At the top of the servo arm on a small steered car, a link has to swivel freely. Please design the stud that it snaps onto.

The arm is a 2 mm plate with a 3.2 mm hole; an M3 nut, 2.4 mm high, goes on its far side. The link's plastic eye has a seat for a 7 mm ball. It is 3.4 mm thick and 11.5 mm across, and leans up to 8° from square to the stud as the steering moves. It must touch neither the arm nor the stud's foot.

A stalled servo with a blocked wheel puts 150 N on the ball, square to the stud. The nut has to be tightened or released with the link on or off. Dry indoor use, 2,000 a year.

The side load decides the foot. The ball's centre is 5.5 mm from the arm, so 150 N tips the stud with 825 N mm. An M3 shank can't take that in bending, so a collar 6 mm wide must stay clamped to the arm. That needs 825 / 3 = 275 N from the nut, or 55 MPa in the shank, which free-turning brass carries.

The collar is a hexagon, 2.5 mm thick, for a spanner. It begins 3 mm below the ball's centre. At 8° the eye's edge hangs about 2.4 mm below the centre, so it swings clear.

With the link on, the hexagon is hard to reach. A 2 mm key socket in the ball's flat top holds the stud instead. The shank is 6 mm long and shows 1.6 mm beyond the nut. Ball, neck and shank are turned from bar; the hexagon is milled and the socket broached.

The model, in CadQuery:

```python
"""Ball stud. A ball on a hexagon collar, with an M3 shank; a key in the ball holds it against the nut, with the link on or off."""

from math import sqrt
import cadquery as cq

M3 = 3
DRILL_POINT = 0.3
EDGE = 0.3
BALL_D, BALL_NECK_D = 7, 5
STUD_AF, STUD_HEX_T, STUD_FOOT, STUD_L = 6, 2.5, 5.5, 6
STUD_KEY, STUD_KEY_DEPTH = 2, 2
NECK_Z = sqrt(BALL_D ** 2 - BALL_NECK_D ** 2) / 2


def hexagon(across_flats, z):
    return cq.Workplane("XY", origin=(0, 0, z)).polygon(6, 2 * across_flats / sqrt(3))


def key_socket(across_flats, depth, z, inward):
    """A broached hexagon socket in the face at z; its pilot goes deeper, for the chips."""
    r, floor = across_flats / 2 - 0.01, z + inward * (depth + EDGE)
    pilot = (
        cq.Workplane("XZ")
        .polyline([(0, z), (r, z), (r, floor), (0, floor + inward * DRILL_POINT * across_flats)])
        .close()
        .revolve(360, (0, 0, 0), (0, 1, 0))
    )
    return hexagon(across_flats, z).extrude(inward * depth).union(pilot)


neck, shank, tip = BALL_NECK_D / 2, M3 / 2, -STUD_FOOT - STUD_L
stud = (
    cq.Workplane("XZ")
    .moveTo(neck, -NECK_Z)
    .threePointArc((BALL_D / 2, 0), (neck, NECK_Z))
    .lineTo(0, NECK_Z)
    .lineTo(0, tip)
    .lineTo(shank - EDGE, tip)
    .lineTo(shank, tip + EDGE)
    .lineTo(shank, -STUD_FOOT)
    .lineTo(neck, -STUD_FOOT)
    .close()
    .revolve(360, (0, 0, 0), (0, 1, 0))
    .union(hexagon(STUD_AF, -STUD_FOOT).extrude(STUD_HEX_T))
    .cut(key_socket(STUD_KEY, STUD_KEY_DEPTH, NECK_Z, -1))
)

result = stud
```
